Two of these, 120 a year, let a gloved user lift the screwed-down lid off a robot's hull once its screws are out. The lid is 3 mm aluminium sheet weighing about 1.6 kg, with a pair of 5.5 mm holes at 124 mm centres for each grip, and no rain may pass through those holes. Its foam seal can stick, so allow for a pull of 200 N on one grip; it lives outdoors and gets knocked.

The pull of 200 N sizes the bar. Taken as a beam on two supports 114 mm apart, with a section 10 mm wide and 6 mm deep, it bears 200 × 114 / 4 / 60 = 95 MPa. That is well inside what 6061-T6 stands.

The bow is milled from flat bar lying on its side, so one profile cut gives the whole shape. It stays bare, as the alloy's own oxide protects it outdoors. It stands 23 mm high, which leaves 17 mm underneath for gloved fingertips. The outer corners have a radius of 16 mm and the inner ones 11 mm, to be kind to the hand and to let a stout cutter through. The long edges on both sides of the bow are drawn square, and left so they would bite into the fingers at a hard pull: the milled bow is tumbled until none of them is sharp.

Each foot is 10 mm square and has a blind M5 thread 9.5 mm deep. The screws come from under the lid, so no head or open thread faces the rain, and a sealing washer under each head closes the hole.

CAD program (CadQuery, mm):

```python
"""Handle. Lies on its side: the feet stand on y = 0."""

import cadquery as cq

SIDES = (1, -1)
PITCH = {3: 0.5, 4: 0.7, 5: 0.8, 6: 1, 8: 1.25, 12: 1.75}  # ISO 261 coarse threads
HANDLE_SPAN = 124
HANDLE_H = 23
HANDLE_W = 10
HANDLE_FOOT = 10
HANDLE_BAR = 6
HANDLE_R, HANDLE_INNER_R, HANDLE_THREAD = 16, 11, 9.5


def tapped(d, depth):
    """A blind tapped hole up from y = 0, with its drilled run-out and the drill's point."""
    core = d - PITCH[d]
    core_depth = depth + 3 * PITCH[d]
    return (
        cq.Workplane("XY")
        .polyline([
            (0, 0),
            (d / 2, 0),
            (d / 2, depth),
            (core / 2, depth),
            (core / 2, core_depth),
            (0, core_depth + 0.18 * core),
        ])
        .close()
        .revolve(360, (0, 0), (0, 1))
    )


def handle_bow():
    inner = (
        cq.Workplane("XY")
        .box(HANDLE_SPAN - HANDLE_FOOT, HANDLE_H - HANDLE_BAR, HANDLE_W, centered=(True, False, True))
        .edges("|Z and >Y")
        .fillet(HANDLE_INNER_R)
    )
    return (
        cq.Workplane("XY")
        .box(HANDLE_SPAN + HANDLE_FOOT, HANDLE_H, HANDLE_W, centered=(True, False, True))
        .edges("|Z and >Y")
        .fillet(HANDLE_R)
        .cut(inner)
    )


handle, hole = handle_bow(), tapped(5, HANDLE_THREAD)
for s in SIDES:
    handle = handle.cut(hole.translate((s * HANDLE_SPAN / 2, 0, 0)))

result = handle
```
